- Stiffens the plate that carries a vacuum chamber's door hinges, by tying it back to the chamber's side wall.
- Datum: the corner where the wall's outer face (x = 0) meets the rear face of the front flange and hinge plate (y = 0), at 90°. The hinge plate reaches x = 207.
- A weld with legs up to 8 mm runs up this corner.
- One part sits behind each hinge. The hinge pins stand at x = 142. 
- Load: the 180 kg door's overhang pulls each hinge forward or back with 1.3 kN.
- Both neighbours are 304L, cleaned for vacuum work after welding.
- 24 a year.

The pull acts 142 mm out from the wall, so the hinge plate wants support well past the pins. Legs of 190 mm reach there and still end short of the plate's edge at 207 mm.

At the wall the moment is 1.3 kN x 142 mm = 185 N·m. The welded edge is 178 mm long and 12 mm thick, which gives only about 3 MPa. Stiffness is the aim here, since a hinge plate that gives lets the door sag.

The inner corner is cut off at 12 mm to clear the weld already there. The outer tips end in 15 mm faces rather than points, so the welds have metal to finish on.

It is a flat outline in 304L like its neighbours, laser-cut with no further shaping.

The model, in OpenSCAD:

```openscad
// Gusset.

$fn = 96;

GUSSET = 190;
GUSSET_T = 12;

module plate(points, z0, z1) {
    translate([0, 0, z0])
        linear_extrude(height = z1 - z0)
            polygon(points);
}

plate([[12, 0], [GUSSET, 0], [GUSSET, 15], [15, GUSSET], [0, GUSSET], [0, 12]], 0, GUSSET_T);
```
